One block joins a robot hand's stand, thumb, palm plate and covers. Datum: stand axis on the stand's top; palm toward −y.

- Stand: spigot Ø27.6 × 2, peg Ø2.5 × 2 at (0, −19), screws on R20 at −12°, 135°, 214°.
- Thumb: seat z 15.1, pivot (26, −29), pointing to −y turned 20° toward +x. Back along that line: screws at 7.2 (±5.5 across) and 46; pegs at 10.5 and 41.8; two warm servos, 24.3 wide together, from 15.5 to 38.7 and 8.4 deep. Their leads leave behind, 7.2 deep. The pivot's end is Ø12 to 2 deep, then Ø5 to 4.1.
- Plate legs, z 15.1: screws x −28.4 and 30.4, y 6 and 23; pegs y 14.5.
- Palm cover, 2.4 thick, under z 5.5: screws (−28, 14.5), (−23.6, −15.1), (30, 14.5), (30, −14.8).
- Back cover on y 27.5: screws x −18 and 23.5, z 10.
- All screws are 2.5 × 8, thread-forming for plastics. Those of the thumb and legs pass up through the block; the others thread into it.

200 a year.

Everything meets here, so one print holds all the seats in place. It is PETG because two servos warm it. The thumb and the legs share one plane, and I print on that face, with supports in the servo pocket and in the recess at the thumb's pivot, whose ceiling must stay 0.3 mm clear of a turning washer.

A 9.6 mm plate carries the thumb, legs and covers. Below it a Ø51 boss reaches down to the stand, past the palm cover's floor. Two flats on the boss leave that floor an edge round its screws on the −x side.

The servo pocket is 8.8 mm deep for servos that reach 8.4, which leaves 0.8 mm of floor outside the boss. Two grooves, 4.4 mm wide, start 8.4 mm deep, just below the leads, and rise to 2 mm, so the leads run out to the back under the legs' level.

Each pair of pegs gets one round hole and one short slot, so the printed pitch needn't be exact. The legs' screw heads lie in notches open to the sides, with 3 mm of plastic over them.

CAD program (CadQuery, mm):

```python
"""Wrist interface.

z runs up from the desk: the stand's top, the brief's datum, lies at z = 34.5.
A digit's own x points out of its seat, y lies across, and z points toward its tip.
"""

import math
import cadquery as cq

THUMB_SEAT, THUMB_ANGLE = (26, -29), 20  # on the wrist; turned from the palm's normal toward +x
PILOT_D = 2.0
CLEAR_D = 2.9
HEAD_ROOM_D = 5.4
SCREW_GRIP, PILOT_DEPTH = 3, 6.5  # plastic under the head of a 2.5 x 8, and the hole behind it
LEAD_IN = 0.3
PEG_D, PEG_H, PEG_PLAY = 2.5, 2, 0.2  # printed pegs that locate one piece on the next
SERVO_L, SERVO_W = 23.2, 12.1
SERVO_BELOW = 16.4
SERVO_AXIS_FROM_END = 5.9
LEAD_WAY_W = 4.4
FRAME_T = 8
SERVO_Y = 6.1
SERVO_Z = -32.75
SERVO_FRONT_Z, SERVO_REAR_Z = SERVO_Z - SERVO_AXIS_FROM_END + SERVO_L, SERVO_Z - SERVO_AXIS_FROM_END
FRONT_MOUNTS, REAR_MOUNT = [(-5.5, -7.2), (5.5, -7.2)], (0, -46)  # y, z of a digit's three screws
FRONT_PEG, REAR_PEG = (0, -10.5), (0, -41.8)
BUSH_FLANGE_D = 12
STAND_H = 34.5
SPIGOT_H = 2
STAND_SCREW_R = 20
STAND_SCREW_ANGLES, STAND_PEG = (-12, 135, 214), (0, -19)  # from +x; the hand fits the stand one way only
WRIST_Z, WRIST_TOP, WRIST_BOSS_D, WRIST_BORE_D = 40, 49.6, 51, 28
THUMB_LEAD_WAY = [(2.5, 8.4), (8.5, 2), (30, 2)]  # run from the servo's end and depth of a thumb lead's groove
BACK_Y, LEFT_X, RIGHT_X = 27.5, -31.2, 33.2  # back and sides of wrist and plate legs
WRIST_FRONT = [(LEFT_X, -4), (-24.8, -17.8), (-9.5, -27), (11.5, -32.2), (26.5, -29.8), (RIGHT_X, -16)]
LEG_T = 5.6
LEG_SCREWS = [(x, y) for x in (LEFT_X + LEG_T / 2, RIGHT_X - LEG_T / 2) for y in (6, 23)]
LEG_PEGS = [(x, 14.5) for x in (LEFT_X + LEG_T / 2, RIGHT_X - LEG_T / 2)]
PALM_SCREWS = [(-28, 14.5), (-23.6, -15.1), (30, 14.5), (30, -14.8)]  # under the wrist
BOSS_FLAT, BOSS_FLAT_ANGLES = 24.4, (180, 212.5)  # two flats on the wrist's boss leave the shell's floor an edge round the first two palm screws
LID_WRIST_SCREWS = [(23.5, 44.5), (-18, 44.5)]
SIDES = (-1, 1)


def round_about(r, angles):
    """x, y of points on a circle, at those angles from x."""
    return [(r * math.cos(math.radians(angle)), r * math.sin(math.radians(angle))) for angle in angles]


def level(z):
    """A sketch plane in the hand's x and y."""
    return cq.Plane.named("XY", (0, 0, z))


def seat_plane(x=0):
    """A sketch plane in the thumb's y and z."""
    angle = math.radians(90 + THUMB_ANGLE)
    return cq.Plane((*THUMB_SEAT, WRIST_TOP + x), (-math.sin(angle), math.cos(angle), 0), (0, 0, 1))


def rounds(plane, points, d, amount):
    """Round holes, or bosses, from a plane along its normal."""
    return cq.Workplane(plane).pushPoints(points).circle(d / 2).extrude(amount)


def peg_holes(plane, hole, slot, way=-1):
    """A hole for one peg, and for the second a short slot that points at it."""
    d = PEG_D + PEG_PLAY
    angle = math.degrees(math.atan2(hole[1] - slot[1], hole[0] - slot[0]))
    return (
        cq.Workplane(plane)
        .moveTo(*hole)
        .circle(d / 2)
        .moveTo(*slot)
        .slot2D(2 * 0.3 + d, d, angle)
        .extrude(way * (PEG_H + 0.4))
    )


def inner_rim(body, face):
    """The edges round the opening in a face."""
    return body.newObject(body.faces(face).val().innerWires()[0].Edges())


STAND_SCREWS = round_about(STAND_SCREW_R, STAND_SCREW_ANGLES)

boss = cq.Workplane(level(STAND_H)).circle(WRIST_BOSS_D / 2).extrude(WRIST_Z - STAND_H)
for angle in BOSS_FLAT_ANGLES:
    boss = boss.cut(
        cq.Workplane("XY")
        .box(5, 80, WRIST_Z - STAND_H, centered=(False, True, False))
        .translate((BOSS_FLAT, 0, STAND_H))
        .rotate((0, 0, 0), (0, 0, 1), angle)
    )
boss = boss.cut(rounds(level(STAND_H), [(0, 0)], WRIST_BORE_D, SPIGOT_H + 1))
boss = inner_rim(boss, "<Z").chamfer(0.5)

wrist = (
    cq.Workplane(level(WRIST_Z))
    .moveTo(*WRIST_FRONT[0])
    .spline(WRIST_FRONT[1:], includeCurrent=True)
    .lineTo(RIGHT_X, BACK_Y)
    .lineTo(LEFT_X, BACK_Y)
    .close()
    .extrude(WRIST_TOP - WRIST_Z)
    .union(boss)
)

# the way for the thumb's two servos, with a lead-in
window = (
    cq.Workplane(seat_plane())
    .moveTo(0, (SERVO_FRONT_Z + SERVO_REAR_Z) / 2)
    .rect(2 * SERVO_Y + SERVO_W + 0.6, SERVO_L + 0.6)
    .extrude(-(SERVO_BELOW - FRAME_T + 0.4))
    .edges("|Z")
    .fillet(0.6)
)
wrist = wrist.cut(window)
wrist = inner_rim(wrist, ">Z").chamfer(LEAD_IN)

for s in SIDES:  # grooves for the thumb's two leads, which rise behind the servos
    groove_plane = cq.Plane(
        seat_plane().toWorldCoords((s * SERVO_Y, SERVO_REAR_Z)), (0, 0, 1), seat_plane().xDir * -1
    )
    wrist = wrist.cut(
        cq.Workplane(groove_plane)
        .polyline(
            [
                (0, 0),
                (-THUMB_LEAD_WAY[0][1], 0),
                *[(-depth, -run) for run, depth in THUMB_LEAD_WAY],
                (0, -THUMB_LEAD_WAY[-1][0]),
            ]
        )
        .close()
        .extrude(LEAD_WAY_W / 2, both=True)
    )

# the thumb's three counterbored screw holes, the holes for its two pegs, and the room for its lower bush, washer and screw
depth = WRIST_TOP - STAND_H
notch = cq.Workplane(seat_plane()).moveTo(0, 4).slot2D(8 + BUSH_FLANGE_D + 0.6, BUSH_FLANGE_D + 0.6, 90).extrude(-2.3)
wrist = (
    wrist.cut(peg_holes(seat_plane(), FRONT_PEG, REAR_PEG))
    .cut(rounds(seat_plane(), [*FRONT_MOUNTS, REAR_MOUNT], CLEAR_D, -depth))
    .cut(rounds(seat_plane(-SCREW_GRIP), [*FRONT_MOUNTS, REAR_MOUNT], HEAD_ROOM_D, -depth))
    .cut(notch)
    .cut(rounds(seat_plane(), [(0, 0)], HEAD_ROOM_D + 0.2, -depth))
)

wrist = (
    wrist.cut(peg_holes(level(WRIST_TOP), *LEG_PEGS))
    .cut(peg_holes(level(STAND_H), (0, 0), STAND_PEG, 1))  # the stand's spigot is the first peg
    .cut(rounds(level(WRIST_TOP), LEG_SCREWS, CLEAR_D, -SCREW_GRIP))
)

# the legs' screw heads lie in notches at the sides
for x, y in LEG_SCREWS:
    wrist = wrist.cut(
        cq.Workplane(level(WRIST_TOP - SCREW_GRIP))
        .moveTo(x + math.copysign(2, x), y)
        .slot2D(4 + HEAD_ROOM_D, HEAD_ROOM_D)
        .extrude(STAND_H - WRIST_TOP)
    )

wrist = (
    wrist.cut(rounds(level(WRIST_Z), PALM_SCREWS, PILOT_D, PILOT_DEPTH))
    .cut(rounds(level(STAND_H), STAND_SCREWS, PILOT_D, PILOT_DEPTH - 0.8))
    .cut(rounds(cq.Plane.named("XZ", (0, BACK_Y, 0)), LID_WRIST_SCREWS, PILOT_D, PILOT_DEPTH))
)

result = wrist
```
